The top of a centrifuge's smoked lid carries printed marking on a label, which lies in a flat recess 0.8 mm deep. The recess is centred on the rotor axis and measures 150.2 mm across both ways, with sides bowed to a radius of 361 mm and corners of 27 mm; the label belongs in its rear part and must leave the view clear over the rotor's centre, its front half and the first 25 mm behind the axis. It is wiped daily with 70% alcohol in rooms at 5 to 40 °C, and 3,000 are needed a year.

This is a flat printed piece that gets wiped every day, so I use self-adhesive polyester 0.2 mm thick, die cut. In a recess 0.8 mm deep its face lies 0.6 mm below the lid's top, so a flat thing that spans the recess slides across without touching it. A hand or cloth still reaches its edges, above all the front one, which stands 0.2 mm above the recess's open floor, and there the adhesive has to hold against the daily wipe, so I ask for a permanent acrylic one, which stands brief wetting with 70% alcohol.

The front edge is straight and lies 28 mm behind the rotor axis, which keeps the required view open. From there the label runs 43.5 mm rearward. Its sides and back follow the recess at a distance of 3.6 mm, so it can be laid by hand without riding up the wall, and an even border shows any skew.

The rear corners have a radius of 23.5 mm, parallel to those of the recess. The front ones are rounded to 4 mm, because a sharp point would be the first place to lift under a cloth.

The model, in CadQuery:

```python
"""Lid label."""

import cadquery as cq

LID = (94, -94, 94, 380, 380, 46, 46)
LID_PANEL = 18.5
LABEL = 0.2

half, _, back, side_r, end_r, _, rear_r = LID
inset = LID_PANEL + 4
thickness = LABEL


def disc(x, y, r):
    return cq.Workplane("XY").center(x, y).circle(r - inset).extrude(thickness)


# Flat arcs at the sides and the back, straight along the front
sheet = (
    cq.Workplane("XY", origin=(0, 28, 0))
    .box(200, 200, thickness, centered=(True, False, False))
    .intersect(disc(half - side_r, 0, side_r))
    .intersect(disc(side_r - half, 0, side_r))
    .intersect(disc(0, back - end_r, end_r))
)

# Round corners
sheet = sheet.edges("|Z").edges(">Y").fillet(rear_r - inset)
sheet = sheet.edges("|Z").edges("<Y").fillet(4)

result = sheet
```
